This fork joins an engine pulley to the first universal joint of a forklift's pump shaft; measured from the joint's centre, the pulley face lies 32 mm along the shaft and has a 45 mm centring recess 3 mm deep and four M10 threads on a 90 mm circle, at 45° to the fork's cross axis. Two bearing cups, 25.04 mm in diameter, must sit tight on that axis, and a 30 mm clip on each needs a flat inner face 22 ±0.015 mm from the centre; at peak torque each cup pushes sideways with 9.8 kN, 23 mm out, in opposite senses. The mating fork's ears, 16.5 mm in tip radius and reaching 34 mm out at right angles, must swing 15° each way, all within a 120 mm circle, and 6,000 yokes are needed a year.

The load and the shape both point to a drop forging in 42CrMo4. It is forged along the shaft's axis, so flange and ears come from one pair of dies. Bores of 25 mm hold the cups by 0.04 mm of interference, in ears of 17 mm tip radius, which leaves 4.5 mm round the bore.

At 15° the mating ear's corner comes 16.5 cos 15° + 34 sin 15° = 24.7 mm toward the pulley. A channel 34 mm wide with its floor at 27 mm clears it and leaves a 5 mm web, stiffened by the 2.5 mm pilot.

The bolts need metal only where they stand, so the plate is scalloped between four lugs, each 12 mm thick. Their seats are milled flat for a washer or flange head. Both inner faces are cut in one set-up to hold their distance.

The model, in FreeCAD:

```python
"""Flange yoke."""

import math
import FreeCAD as App
import Part
from FreeCAD import Vector

CHAMFER = 0.5
CUP_D = 25
CUP_TOP = 32
EAR_FACE = 22  # an ear's inner face, on which the clip bears
LEAD_D, LEAD_AT, LEAD_R = 25.8, 30.1, 1.5  # the level, rounded mouth of an ear's bore
DRAFT = 5
LEAST_DRAFT = 3.5
ROOT_R = 4
STOCK = 1.5
FACING_D, FACING_REACH = 100, 16  # the sweep of the cutter that mills the ears' inner faces
FLANGE_D, FLANGE_FACE, PARTING, WEB_FACE = 107, 32, 30, 27
BOLT_CIRCLE, BOLT_HOLE = 90, 10.5  # M10, ISO 273 fine
LUG_W, LUG_FACE, LUG_SEAT, LUG_STOCK = 16.5, 20, 20.5, 1  # the seats take a washer or a flange head
SCALLOP, CHANNEL_W = 33, 34
FLANGE_SIDE, SIDE_FLAT, SIDE_R = 36, 19, 15
FLANGE_EAR_R, FLANGE_EAR_FLARE, FLANGE_EDGE_R = 17, 5, 1.5
PILOT_D, PILOT_H = 45, 2.5  # centres it in the engine's pulley


def ear_outline(radius, flare, length):
    """An ear seen along its bore: a round tip, and sides that spread toward the body."""
    c, s = math.cos(math.radians(flare)), math.sin(math.radians(flare))
    x, z = -radius * s, radius * c
    end_x, end_z = x + length * c, z + length * s
    tip = Part.Arc(Vector(x, 0, -z), Vector(-radius, 0, 0), Vector(x, 0, z)).toShape()
    sides = Part.makePolygon([
        Vector(x, 0, z),
        Vector(end_x, 0, end_z),
        Vector(end_x, 0, -end_z),
        Vector(x, 0, -z),
    ])
    return Part.Wire([tip] + sides.Edges)


def plate_outline():
    """The flange seen along its axis, at the parting plane."""
    near, far = ((FLANGE_D / 2 + STOCK + side * LUG_W / 2) / math.sqrt(2) for side in (-1, 1))
    edges = []
    for side in (1, -1):
        edges.append(Part.Arc(
            Vector(PARTING, side * near, side * far),
            Vector(PARTING, 0, side * SCALLOP),
            Vector(PARTING, -side * near, side * far),
        ).toShape())
        edges += Part.makePolygon([
            Vector(PARTING, -side * y, side * z)
            for y, z in [
                (near, far),
                (far, near),
                (FLANGE_SIDE, SIDE_FLAT),
                (FLANGE_SIDE, -SIDE_FLAT),
                (far, -near),
                (near, -far),
            ]
        ]).Edges

    def corners(shape, outer):
        return [
            e for e in shape.Edges
            if e.BoundBox.XLength > PARTING / 2
            and (math.hypot(e.CenterOfMass.y, e.CenterOfMass.z) > FLANGE_D / 2) == outer
        ]

    plate = Part.Face(Part.Wire(edges)).extrude(Vector(-PARTING, 0, 0))
    plate = plate.makeFillet(SIDE_R, corners(plate, False))
    plate = plate.makeFillet(ROOT_R, corners(plate, True))
    return max(plate.Faces, key=lambda f: f.CenterOfMass.x).OuterWire


def drafted(outline, length, draft):
    """A solid that narrows from its outline along X."""
    inset = abs(length) * math.tan(math.radians(draft))
    end = Part.Face(outline).makeOffset2D(-inset, 2).Wires[0]
    return Part.makeLoft([outline, end.translated(Vector(length, 0, 0))], True)


def creases(part, least=20):
    """The edges at which two faces meet at an angle."""
    found = []
    for edge in part.Edges:
        middle = edge.valueAt(edge.getParameterByLength(edge.Length / 2))
        normals = [
            face.normalAt(*face.Surface.parameter(middle))
            for face in part.ancestorsOfType(edge, Part.Face)
        ]
        if len(normals) == 2 and math.degrees(normals[0].getAngle(normals[1])) > least:
            found.append(edge)
    return found


def ear_cuts():
    """What is cut from every fork: both cup bores in line, their mouths, and the inner faces for the clips."""
    bores = Part.makeCylinder(CUP_D / 2, 3 * CUP_TOP, Vector(0, -1.5 * CUP_TOP, 0), Vector(0, 1, 0))
    mouth = Part.makeCylinder(LEAD_D / 2, 2 * CUP_TOP - LEAD_AT, Vector(0, LEAD_AT, 0), Vector(0, 1, 0))
    mouth = mouth.makeFillet(LEAD_R, [min(mouth.Edges, key=lambda e: e.CenterOfMass.y)])
    facing = Part.makeCylinder(
        FACING_D / 2,
        2 * EAR_FACE,
        Vector(FACING_REACH - FACING_D / 2, EAR_FACE, 0),
        Vector(0, -1, 0),
    )
    return bores.multiFuse([mouth, mouth.mirror(Vector(0, 0, 0), Vector(0, 1, 0)), facing])


def flange_forging():
    """Forged along its axis and parted near the bolting face."""
    back, pad, height = FLANGE_FACE + STOCK, LUG_FACE - LUG_STOCK, PARTING + FLANGE_EAR_R + 1
    plate = plate_outline()

    ears = Part.Face(ear_outline(FLANGE_EAR_R, FLANGE_EAR_FLARE, PARTING))
    ears = ears.translated(Vector(0, -FLANGE_D, 0)).extrude(Vector(0, 2 * FLANGE_D, 0))
    body = Part.makeBox(PARTING, 2 * FLANGE_D, FLANGE_D, Vector(pad, -FLANGE_D, -FLANGE_D / 2))
    ears = ears.fuse(body).removeSplitter()
    roots = [
        e for e in ears.Edges
        if e.BoundBox.YLength > FLANGE_D
        and abs(e.CenterOfMass.x - pad) < 1
        and abs(e.CenterOfMass.z) < FLANGE_D / 4
    ]
    ears = ears.makeFillet(ROOT_R, roots)

    mouth_w = CHANNEL_W + 2 * height * math.tan(math.radians(DRAFT))
    channel = Part.Face(Part.makePolygon([
        Vector(WEB_FACE, -CHANNEL_W / 2, -FLANGE_D),
        Vector(WEB_FACE, CHANNEL_W / 2, -FLANGE_D),
        Vector(WEB_FACE - height, mouth_w / 2, -FLANGE_D),
        Vector(WEB_FACE - height, -mouth_w / 2, -FLANGE_D),
        Vector(WEB_FACE, -CHANNEL_W / 2, -FLANGE_D),
    ])).extrude(Vector(0, 0, 2 * FLANGE_D))
    roots = [
        e for e in channel.Edges
        if e.BoundBox.ZLength > FLANGE_D and e.CenterOfMass.x > WEB_FACE - 1
    ]
    channel = channel.makeFillet(ROOT_R, roots)

    forging = drafted(plate, -height, LEAST_DRAFT).common(ears).cut(channel).removeSplitter()
    edges = [e for e in creases(forging) if e.CenterOfMass.x < PARTING - 1]
    forging = forging.makeFillet(FLANGE_EDGE_R, edges)

    pilot_stock = Part.makeCone(
        PILOT_D / 2 + STOCK + PILOT_H,
        PILOT_D / 2 + STOCK,
        PILOT_H,
        Vector(back, 0, 0),
        Vector(1, 0, 0),
    )
    return forging.fuse(drafted(plate, back - PARTING, DRAFT)).fuse(pilot_stock)


top, pilot = FLANGE_FACE + PILOT_H, PILOT_D / 2
envelope = Part.Face(Part.makePolygon([
    Vector(-CUP_TOP, 0, 0),
    Vector(-CUP_TOP, FLANGE_D / 2, 0),
    Vector(FLANGE_FACE, FLANGE_D / 2, 0),
    Vector(FLANGE_FACE, pilot, 0),
    Vector(top - CHAMFER, pilot, 0),
    Vector(top, pilot - CHAMFER, 0),
    Vector(top, 0, 0),
    Vector(-CUP_TOP, 0, 0),
])).revolve(Vector(0, 0, 0), Vector(1, 0, 0), 360)

# seats for the bolt heads
seats = [
    Part.makeBox(LUG_FACE, FLANGE_D, FLANGE_D / 2 - LUG_SEAT, Vector(0, -FLANGE_D / 2, z))
    for z in (-FLANGE_D / 2, LUG_SEAT)
]

bolt_holes = []
for angle in (45, 135, 225, 315):
    y = BOLT_CIRCLE / 2 * math.cos(math.radians(angle))
    z = BOLT_CIRCLE / 2 * math.sin(math.radians(angle))
    bolt_holes.append(Part.makeCylinder(BOLT_HOLE / 2, FLANGE_FACE, Vector(0, y, z), Vector(1, 0, 0)))

yoke = flange_forging().common(envelope).cut(seats).cut(bolt_holes).cut(ear_cuts())

result = yoke.removeSplitter()
Part.show(result)
```
